- Holds the battery under the deck of a small walking robot that gets hard use. Pupils should still see the pack.
- Datum: the deck's underside and centre.
- Pack: 70 mm long, 19 wide, 37 high, on edge, its long edges rounded to 4 mm, 95 g. A 2 mm foam pad beneath it should press it against the deck.
- Two M3 fixings in the deck, 54.1 mm from the centre each way along the pack's length.
- The pack's leads, up to 2.2 mm thick, leave one end 12 to 19 mm below the deck, within 5 mm of the middle of its width.
- More than 40 mm from the centre, the legs swing past 8.2 mm below the deck.
- Room: 45 mm below the deck, so that cables on the floor pass under.
- 2,000 a year.

Clear polycarbonate shows the pack and stands knocks. Moulding gives cheeks, floor, end stops and arms in one piece with 1.5 mm walls, from a mould without slides.

A band 10 mm deep runs right round the pack at the deck and stops it lengthwise. Below the band the ends are cut away, down to a trough 48 mm long at the floor, so the leads come out freely. The cut ends slope, which lets the mould's halves close on each other there.

The floor lies 38.4 mm below the deck. Pack and pad together are 39 mm high, so the pad is squeezed by 0.6 mm. The walls have 1° of draft and open toward the deck, where the pack goes in.

As the pack goes in, its leads must pass down inside the band. They are 2.2 mm thick, and a plain band leaves only 1 mm in all beside the pack's ends, which would crush them. So the band's end wall on the leads' side has a channel 10 mm wide and 2.3 mm deep down its whole inside, with the 1.5 mm wall carried out round it. The leads have 3.3 mm there with the pack held against the other end, and still 2.3 mm with it hard against this one. The channel's wall stays within 40 mm of the centre, clear of the legs.

Each arm is 10 mm wide and 2 mm thick. Two ribs stiffen it, 5.8 mm high at the channel's wall and 6.5 mm at the band's other end, sloping down to the screw. Where the legs pass, they are at most 5.7 mm high, so they stay 2.5 mm above the legs.

CAD program (build123d, mm):

```python
"""Battery tray. Drawn as moulded, floor up: z = 0 lies against the deck."""

import math
from build123d import *

UP = (Align.CENTER, Align.CENTER, Align.MIN)
DRAFT = 1
BOARD_HOLES = [(x, y) for x in (-45, 45) for y in (-30, 30)]
PACK_L = 70
PACK_W = 19
PACK_H = 37
TRAY_SCREWS = [BOARD_HOLES[0], BOARD_HOLES[-1]]
TRAY_SCREW_R = math.hypot(*TRAY_SCREWS[1])
PAD, PAD_SQUEEZE = (30, 10, 2), 0.6
TRAY_WALL, TRAY_W, TRAY_DEPTH, TRAY_FLOOR_R, TRAY_CORNER_R = 1.5, PACK_W + 0.2, PACK_H + PAD[2] - PAD_SQUEEZE, 3, 1
TRAY_BAND, TROUGH_L, TROUGH_LEAN = 10, 48, 2
CHANNEL_END, CHANNEL_W, CHANNEL_R = 38, 10.4, 0.5  # inside, at the deck: the leads pass down here as the pack goes in
ARM_W, ARM_T, RIB_T, RIB_H, TRAY_HOLE = 10, 2, 1.2, 7, 3.4  # the ribs stay above the legs' walls as these swing by


def tray_block(wall):
    """The tray's drafted outside, its ends cut back above the band; with no wall, the room inside it."""
    top = TRAY_DEPTH + wall
    with BuildPart() as block:
        Box(PACK_L + 2 * wall, TRAY_W + 2 * wall, top, align=UP)
        draft(block.faces().filter_by(Axis.Z, reverse=True), Plane.XY.offset(top), DRAFT)
        with BuildSketch(Plane.XZ):
            Polygon((TROUGH_L / 2, TRAY_DEPTH + TRAY_WALL), (TROUGH_L / 2 + TROUGH_LEAN, TRAY_BAND), (PACK_L, TRAY_BAND), (PACK_L, TRAY_DEPTH + TRAY_WALL), align=None)
            mirror(about=Plane.YZ)
        extrude(amount=TRAY_W, both=True, mode=Mode.SUBTRACT)
        fillet([edge for edge in block.edges() if 0 < edge.center().Z < TRAY_BAND - 1], TRAY_CORNER_R + wall)
        fillet(block.edges().group_by(Axis.Z)[-1].filter_by(Axis.X), TRAY_FLOOR_R + wall)
        with BuildSketch():  # the leads' channel, through the band's end at +x
            with Locations((PACK_L / 2, 0)):
                RectangleRounded(2 * (CHANNEL_END + wall) - PACK_L, CHANNEL_W + 2 * wall, CHANNEL_R + wall)
        extrude(amount=TRAY_BAND, taper=DRAFT)
    return block.part


with BuildPart() as tray:
    with BuildSketch(Plane.XY.offset(ARM_T)):  # ribs, sloping down to the screws
        with GridLocations(1, ARM_W - RIB_T, 1, 2):
            Rectangle(2 * TRAY_SCREW_R, RIB_T)
    extrude(amount=RIB_H - ARM_T, taper=DRAFT)
    with BuildSketch(Plane.XZ):
        Polygon((PACK_L / 2, RIB_H), (TRAY_SCREW_R, ARM_T), (TRAY_SCREW_R, RIB_H), align=None)
        mirror(about=Plane.YZ)
    extrude(amount=ARM_W, both=True, mode=Mode.SUBTRACT)
    with BuildSketch():
        SlotCenterToCenter(2 * TRAY_SCREW_R, ARM_W)
        with GridLocations(2 * TRAY_SCREW_R, 1, 2, 1):
            Circle(TRAY_HOLE / 2, mode=Mode.SUBTRACT)
    extrude(amount=ARM_T)
    add(tray_block(TRAY_WALL))
    add(tray_block(0), mode=Mode.SUBTRACT)

result = tray.part
```
